A thin tube, 6 mm across, brings a robot shoulder's angle out to a magnetic sensor. We need the small piece that carries the sensor's magnet on the tube's end. The magnet is a ferrite ring, 20.05 mm bore, 28 outside and 3 thick. It must run true, square and flush with the piece's end, 1 mm from the sensor. The tube can enter from behind over at least 8 mm, and the whole has to pass through a 32 mm hole. It turns at 10 degrees a second, under no load but the magnet's 4 g. Thirty a year.

With almost no load, what counts is that the magnet runs true and that nothing magnetic sits beside it. That rules out steel. The piece is turned from 6061 aluminium, with bore, seat and shoulder cut together so they share one axis.

The seat is 20 mm across and 3 mm long, the magnet's own thickness, so the two end flush and nothing stands into the 1 mm gap. Behind it a 24 mm shoulder gives the ring 1.5 mm of face to sit square against, and still passes the 32 mm hole easily.

The bore is 6.1 mm, which leaves 0.05 mm of adhesive all round the tube. It runs the full 8 mm, more than the tube's diameter, but that alone doesn't keep the hub square: 0.1 mm of play over the 7 mm between the bore's chamfers lets it tilt by 0.8 degrees, or 0.4 mm across the magnet's face. So a jig must hold the tube and the 24 mm shoulder on one axis while the glue cures. A set screw would dent the thin tube and push the hub off centre.

The part in CadQuery (millimetres):

```python
"""Magnet hub."""

import cadquery as cq

BOND = 0.1
LEAD_IN = 0.5
ENCODER_TUBE = (6, 136)

result = (
    cq.Workplane("XY", origin=(0, 0, -5))
    .circle(24 / 2)
    .extrude(5)
    .edges("%CIRCLE")
    .chamfer(LEAD_IN)
    .faces(">Z")
    .workplane()
    .circle(20 / 2)
    .extrude(3)
    .faces(">Z")
    .workplane()
    .hole(ENCODER_TUBE[0] + BOND)
    .faces(">Z")
    .edges()
    .chamfer(LEAD_IN)
    .faces("<Z")
    .edges(cq.selectors.RadiusNthSelector(0))
    .chamfer(LEAD_IN)
)
```
